A bench-top liquid handler stands on this foundation. x is measured from the middle, y from the cabinet's front face; "/" separates positions in mm.
- Eight slide posts, spigots 13.95 x 3 mm: x ±140/±230, y 88/468.
- Two 16 mm tray posts: x ±66, y 84. All ten are threaded M8 below.
- Slide beam, 170 x 20 mm, along y 157, with M5 screws at x ±40.
- M10 levelling feet: x ±230, y 170/667.
- M4 screws of bulkheads (x 0/±180, y 32/580), cover brackets (x ±247, y 113/137), leak sensor (x -86/-54, y 300) and cable saddles (x -25/20/65, y 480).
- A 1 litre bottle, 101 mm wide, stands at x -140, y 661.
- Spilt near the beam, its water must reach sensor and drain, clear of beam and tray posts.
- 78 kg rests on the part; the whole instrument may weigh 120 kg.
- Room 538 x 716 mm; 200 a year.

The mass limit leaves 42 kg for the base. A milled aluminium tooling plate of 516 x 700 x 25 mm weighs about 23 kg; in steel it would be 67 kg. It ends at y 712, just behind the bottle's edge at 711.5.

Taken as a beam between feet 497 mm apart, with all 765 N in the middle, it sags about 0.05 mm.

The slide posts stand in 14 mm bores, 4 mm deep. The spigots have 0.05 mm of play there, so the bores set the positions and the M8 screws only clamp. Their heads sink into counterbores 9 mm deep from below, which leaves 12 mm of plate under each slide post.

The sump is 5 mm deep and has room for about 0.43 litre. The bottle holds more, so a 9 mm drain leads water out. Level with the sump's floor, an always open drain would hold back no depth of water, and a slow leak could escape before the sensor sees it. So a rim 2 mm high and 15 mm across is left round the drain. About 0.17 litre stands in the sump and round the sensor, and the rest runs out over the rim, 3 mm below the islands' tops. Islands at full height keep the beam and the tray posts out of the water.

CAD program (FreeCAD, mm):

```python
"""Base."""

import FreeCAD as App
import Part
from FreeCAD import Vector

PITCH = {3: 0.5, 4: 0.7, 5: 0.8, 6: 1, 8: 1.25, 10: 1.5}
CLEAR = {3: 3.4, 4: 4.5, 5: 5.5, 8: 9}
COUNTERBORE = {3: 6.2, 4: 8, 5: 10, 8: 15}


def pm(half, middle=0):
    return middle - half, middle + half


def grid(us, vs):
    return [(u, v) for u in us for v in vs]


FOOT_H, BASE_T, BASE_HALF, BASE_Y = 20, 25, 258, (12, 712)
FLOOR = FOOT_H + BASE_T
FRONT_Y, REAR_Y = 16, 596  # inner faces of the bulkheads
FEET = grid(pm(230), (170, 667))
FOOT_SCREWS = grid((-180, 0, 180), (FRONT_Y + 16, REAR_Y - 16))
BRACKET_X, BRACKET_Y = 247, 125
RAIL_PITCH = 40
BEAM_W = 20
BEAMS = {"Long": (440, range(-200, 201, RAIL_PITCH), 190), "Cross": (280, range(-120, 121, RAIL_PITCH), 100),
         "Head": (170, range(-60, 61, RAIL_PITCH), 40), "Focus": (78, pm(20), 8)}  # length, rail screws, mounting screws
SOURCE_X = 140
GANTRY_X = 230
BEAM_Y = 278
HEAD_Y = 157
POST_SEAT = 14
SPIGOT_H = 3
TRAY_POSTS = grid(pm(66), [84])
TRAY_POST_D = 16
SUMP, SUMP_DEPTH, SUMP_DRAIN = (pm(115), (50, 440)), 5, (0, 420)
RIM_D, RIM_H = 15, 2  # round the drain; holds water back for the leak sensor
BASE_TIES = grid((-25, 20, 65), [480])


def at(points, z):
    return [Vector(x, y, z) for x, y in points]


UNITS = {"Leak sensor": (20, 20, 12, Vector(-70, 300, FLOOR - SUMP_DEPTH))}


def flange_holes(unit):
    wide, long = UNITS[unit][:2]
    return grid(pm(wide / 2 + 6), pm(long / 2 - 15) if long > 90 else [0])


def unit_screws(unit):
    return [UNITS[unit][3] + spot for spot in at(flange_holes(unit), 0)]


def slab(z, us, vs, r, thick):
    box = Part.makeBox(us[1] - us[0], vs[1] - vs[0], thick, Vector(us[0], vs[0], z))
    return box.makeFillet(r, [e for e in box.Edges if e.BoundBox.ZLength > thick / 2])


def holes(shape, spots, d, depth=BASE_T + 1):
    return shape.cut([Part.makeCylinder(d / 2, depth, spot, Vector(0, 0, -1)) for spot in spots])


def tapped(shape, spots, d, depth):
    shape = holes(shape, spots, d, depth)
    return holes(shape, spots, round(d - PITCH[d] + 0.01, 1), depth + 3 * PITCH[d])


def counterbored(shape, spots, d, depth=4):
    shape = shape.cut([Part.makeCylinder(COUNTERBORE[d] / 2, depth, spot) for spot in spots])
    return shape.cut([Part.makeCylinder(CLEAR[d] / 2, BASE_T + 1, spot) for spot in spots])


SOURCE_POSTS, GANTRY_POSTS = (grid(pm(x), pm(BEAMS["Long"][2], BEAM_Y)) for x in (SOURCE_X, GANTRY_X))


def make_base():
    p = slab(FOOT_H, pm(BASE_HALF), BASE_Y, 22, BASE_T)

    # the sump, with pads for the head's beam and the tray's posts, and the drain's rim
    bottom = FLOOR - SUMP_DEPTH
    sump = slab(bottom, *SUMP, 10, SUMP_DEPTH)
    pads = [slab(bottom, pm(BEAMS["Head"][0] / 2), pm(BEAM_W / 2, HEAD_Y), 3, SUMP_DEPTH)]
    pads += [Part.makeCylinder(TRAY_POST_D / 2 + 2, SUMP_DEPTH, spot) for spot in at(TRAY_POSTS, bottom)]
    pads += [Part.makeCylinder(RIM_D / 2, RIM_H, spot) for spot in at([SUMP_DRAIN], bottom)]
    p = p.cut(sump.cut(pads))

    p = holes(p, at([SUMP_DRAIN], FLOOR), 9)
    p = holes(p, at(FEET, FLOOR), 10)
    p = counterbored(p, at(SOURCE_POSTS + GANTRY_POSTS + TRAY_POSTS, FOOT_H), 8, 9)
    p = holes(p, at(SOURCE_POSTS + GANTRY_POSTS, FLOOR), POST_SEAT, SPIGOT_H + 1)
    brackets = grid(pm(BRACKET_X), pm(12, BRACKET_Y))
    p = tapped(p, at(FOOT_SCREWS + BASE_TIES + brackets, FLOOR) + unit_screws("Leak sensor"), 4, 12)
    p = tapped(p, at(grid(pm(BEAMS["Head"][2]), [HEAD_Y]), FLOOR), 5, 10)
    return p.removeSplitter()


result = make_base()
Part.show(result)
```
